At the stern of an underwater vehicle, a bar ties the two side plates together and carries a lift thruster that pushes 50 N up or down along a line 54 mm behind it. From the centre line and the ground, the plates' inner faces stand at ±190 mm, with M5 screws at heights 283 and 314 and a 5 mm pin at 298.5; the thruster's bracket takes M4 screws at ±24, heights 294 and 307, and two foam floats behind the bar, lifting about 4 N each, take M5 screws at ±80 and ±130, height 303. Cable plugs pass below, up to height 259, in fresh and sea water; 40 bars are needed a year.

The bar is routed from 15 mm HDPE, which adds no weight in water.

It is 41 mm high in the middle and 61 mm at the ends, where two screws and a pin need height. At mid-span 50 N gives 50 x 380 / 4 = 4,750 N mm, about 1.1 MPa. The thrust line also twists the bar with 50 x 61.5 = 3.1 N m, shared by both ends.

The underside rises to height 286 in the middle and leaves 27 mm above the plugs.

Screws from the sides pull on 10 mm cross dowels in blind pockets, since a thread in the end of HDPE would creep. The floats pull lightly, so their M5 threads are cut straight into the bar. The bracket's screw heads sink 4 mm into the front face.

CAD program (FreeCAD, mm):

```python
"""Crossbar, drawn lying flat: x runs to port from the centre line, y up from the ground, z forward from the bar's rear face."""

import math
import FreeCAD as App
import Part
from FreeCAD import Vector

WIDTH = 410
PLATE = 15
INNER_X = WIDTH / 2 - PLATE
SIDES = (-1, 1)  # starboard, port
FRAME_EDGE_R = 2
CROSSBAR_SCREW_Z = (283, 314)
DOWEL_D = 10
DOWEL_L = 12
DOWEL_REACH = 12
DOWEL_X, DOWEL_POCKET = INNER_X - DOWEL_REACH, (PLATE + DOWEL_L) / 2  # on its pocket's floor a cross dowel lies in line with its screw
PEG_D = 5
PEG_L = 20
PEG_OUT = 8
CROSSBAR_PEG_Z = 298.5
PEG_HOLE_L = PEG_L - PEG_OUT + 0.3 * PEG_D  # the pin is driven down to the drill's point
CROSSBAR_HALF = [(90, 286, 20), (140, 266, 20), (INNER_X, 266, 3), (INNER_X, 327, 3)]
FLOAT_X = 105
FLOAT_Z = 293
FLOAT_HOLES = [(-25, 10), (25, 10)]
BRACKET_SCREW_Z = (307, 294)
BRACKET_SCREW_Y = (-24, 24)
CLEAR = {2: 2.2, 2.5: 2.9, 3: 3.4, 4: 4.5, 5: 5.5, 8: 8.5}


def blend(before, corner, after, radius):
    """Start, middle and end of the arc that rounds a corner."""
    a, b = (before - corner).normalize(), (after - corner).normalize()
    half = a.getAngle(b) / 2
    reach = radius / math.tan(half)
    return corner + a * reach, corner + (a + b).normalize() * (radius / math.sin(half) - radius), corner + b * reach


def outline(corners):
    """A face through corners (u, v, radius)."""
    points = [Vector(u, v, 0) for u, v, r in corners]
    turns = [blend(points[k - 1], p, points[(k + 1) % len(points)], corners[k][2]) for k, p in enumerate(points)]
    edges = []
    for k, (start, middle, end) in enumerate(turns):
        edges.append(Part.LineSegment(turns[k - 1][2], start).toShape())
        edges.append(Part.Arc(start, middle, end).toShape())
    return Part.Face(Part.Wire(edges))


def flipped(corners):
    return [(-c[0], *c[1:]) for c in reversed(corners)]


def both_sides(half):
    return half + flipped(half)


def bore(d, depth, place, way=Vector(0, 0, -1)):
    """A flat-bottomed hole that runs that way from its place."""
    return Part.makeCylinder(d / 2, depth, place, way)


def flat_edges(part):
    return [e for e in part.Edges if e.BoundBox.ZLength < PLATE / 2]


def edge_holes(heights):
    """Places and directions in a cross member's two edges for the holes of its screws or locating pins."""
    return [(Vector(s * INNER_X, v, PLATE / 2), Vector(-s, 0, 0)) for s in SIDES for v in heights]


def dowel_holes(heights):
    return [Vector(s * DOWEL_X, v, PLATE) for s in SIDES for v in heights]


def edge_joints(dowels, screws, pegs):
    """What a cross member loses for its cross dowels, their screws and its locating pins."""
    return ([bore(DOWEL_D, DOWEL_POCKET, p) for p in dowels] + [bore(CLEAR[5], DOWEL_REACH, p, way) for p, way in screws]
            + [bore(PEG_D, PEG_HOLE_L, p, way) for p, way in pegs])


SMALL_SINK = 4
FLOAT_BOLTS = [(s * FLOAT_X + x, FLOAT_Z + z) for s in SIDES for x, z in FLOAT_HOLES]
CROSSBAR_HOLES = [(x, z) for z in BRACKET_SCREW_Z for x in BRACKET_SCREW_Y]

bar = outline(both_sides(CROSSBAR_HALF)).extrude(Vector(0, 0, PLATE))
bar = bar.makeFillet(FRAME_EDGE_R, flat_edges(bar))

holes = edge_joints(dowel_holes(CROSSBAR_SCREW_Z), edge_holes(CROSSBAR_SCREW_Z), edge_holes([CROSSBAR_PEG_Z]))
for x, y in CROSSBAR_HOLES:
    holes.append(bore(CLEAR[4], PLATE, Vector(x, y, PLATE)))
    holes.append(bore(2 * 3.75, SMALL_SINK, Vector(x, y, PLATE)))
for x, y in FLOAT_BOLTS:
    holes.append(bore(5, PLATE, Vector(x, y, PLATE)))  # M5

result = bar.cut(holes)
Part.show(result)
```
